A flapping drone's tail sits on a carbon tube of 12 mm outside diameter, which runs midway between two flat body plates whose inner faces are 20 mm apart. The piece wanted is one half of a block that fills the space between tube and plates; two halves make a block, and there are two blocks, 58 mm apart along the tube. M2 bolts cross both plates 9 mm above and 9 mm below the tube's axis at each block. The tail loads a block with up to 50 N across the tube, and the rudder tries to roll the tube. Forty halves are needed a year, for dry outdoor use, as light as possible.

The half must grip a round tube, fill up to a flat plate and take two bolts. I sinter it in PA12, which makes the round seat and the cross holes in one go and needs no tool for forty a year. Built standing on its end, it keeps the seat round.

The seat's radius is 6.05 mm, which leaves 0.05 mm for epoxy round the tube. The bond holds the tube against rolling as well as sliding. Each half stops 0.3 mm short of the middle, so the 0.6 mm slit lets the bolts close the plates on the block before the halves touch.

It is 24 mm high and 6 mm long. The 2.4 mm bolt holes then have about 1.8 mm of nylon on both the tube's side and the outer end.

The model, in CadQuery:

```python
"""Boom insert. Two halves are bonded round the boom, which keys it against rolling, and bolted between the side plates.
The boom's axis is Z, with the block's end at z = 0; X points to the plate and Y up."""

import cadquery as cq

GAP = 20                                        # between the side plates
INNER = GAP / 2
M2_HOLE = 2.2
PRINT_PLAY = 0.2                                # on the diameter of a printed bolt hole
BOOM_D = 12
INSERT_LONG = 6
INSERT_BOLT_Z = 9
INSERT_SLIT = 0.6
BOND_LINE = 0.05                                # epoxy between them and the boom


boom = cq.Workplane("XY").circle(BOOM_D / 2 + BOND_LINE).extrude(INSERT_LONG)
bolts = (
    cq.Workplane("YZ")
    .pushPoints([(y, INSERT_LONG / 2) for y in (INSERT_BOLT_Z, -INSERT_BOLT_Z)])
    .circle((M2_HOLE + PRINT_PLAY) / 2)
    .extrude(GAP)
)

result = (
    cq.Workplane("XY", origin=((INNER + INSERT_SLIT / 2) / 2, 0, 0))
    .rect(INNER - INSERT_SLIT / 2, 2 * INSERT_BOLT_Z + 6)
    .extrude(INSERT_LONG)
    .edges("|Z")
    .fillet(1)
    .cut(boom)
    .cut(bolts)
)
```
